Wire wound on a motor's teeth must not touch the iron of the slot, and this part keeps them apart. The stack is 54 mm long with twelve slots; each slot's sides run parallel to teeth 10 mm wide, from 42.5 to 53 mm out from the axis along each tooth, with R0.6 corners and a mouth 3.4 mm wide towards the bore. A winding needle of Ø2.6 moves through the mouth. Insulating rings on both end faces stand 4 mm high beside the slot. After winding, a wedge of aramid paper, 0.25 mm thick, 10 mm wide and as long as this part, is pushed in behind the part's lips to close the mouth; then everything is cast in resin. The drive is of the 200 V class, and the slot reaches about 115 °C in service. A year's build takes 240,000.

Every tenth of thickness costs copper, so the liner is a thin laminate: PET film with aramid paper on both faces, 0.25 mm in all, cut flat on a steel-rule die and folded hot to the slot's shape. It is class F, good for 155 °C, so 115 °C leaves it a margin.

It follows all the slot's walls and turns in behind the tooth tips as two lips. The lips leave 3 mm open. That is 0.2 mm less than the iron on each side, so the needle, with 0.2 mm to spare each way, meets the liner before it meets a steel edge. The lips alone would leave a wire at their edge only 0.45 mm of creepage to the tooth tip: 0.25 mm round the lip and 0.2 mm back to the iron. The wedge laps each lip by 3.5 mm and makes that about 4 mm, so no stator may be cast without it.

The length is 59 mm: 2.5 mm stands out of each end of the stack, so that current would have to creep over that edge to reach the iron. This stays below the 4 mm of the end rings, where the wire turns over.

CAD program (FreeCAD, mm):

```python
"""Slot liner."""

import math
import FreeCAD as App
import Part
from FreeCAD import Vector

SLOTS, SHEET_T, SHEETS = 12, 0.5, 108
STACK = SHEETS * SHEET_T
TOOTH_W, TIP_AT, YOKE_AT, SLOT_MOUTH, SLOT_R = 10, 42.5, 53, 3.4, 0.6
NEEDLE_ROOM = 3  # between two coils, for a winding needle of 2.6
LINER_T, LINER_LAP = 0.25, 2.5  # a liner stands out of each end of the stack, for creepage
LINER_L = STACK + 2 * LINER_LAP
HALF_PITCH = 180 / SLOTS


def slot(inset=0):
    """One slot about +x, without its mouth: each half is square to its tooth."""
    ends = (TIP_AT + inset, YOKE_AT - inset)
    turn = App.Rotation(Vector(0, 0, 1), -HALF_PITCH)
    side = [turn.multVec(Vector(u, TOOTH_W / 2 + inset, 0)) for u in ends]
    apex = [Vector(u / math.cos(math.radians(HALF_PITCH)), 0, 0) for u in ends]
    corners = [apex[0], *side, apex[1], *[Vector(p.x, -p.y, 0) for p in side[::-1]]]
    room = Part.Face(Part.makePolygon(corners + corners[:1])).extrude(Vector(0, 0, LINER_L))
    upright = [e for e in room.Edges if e.BoundBox.ZLength > LINER_L / 2]
    return room.makeFillet(SLOT_R - inset, upright)


liner = slot().cut(slot(LINER_T))
needle_room = Part.makeBox(
    2 * SLOT_MOUTH, NEEDLE_ROOM, LINER_L + 2,
    Vector(TIP_AT - SLOT_MOUTH, -NEEDLE_ROOM / 2, -1),
)
liner = liner.cut(needle_room)

result = liner
Part.show(result)
```
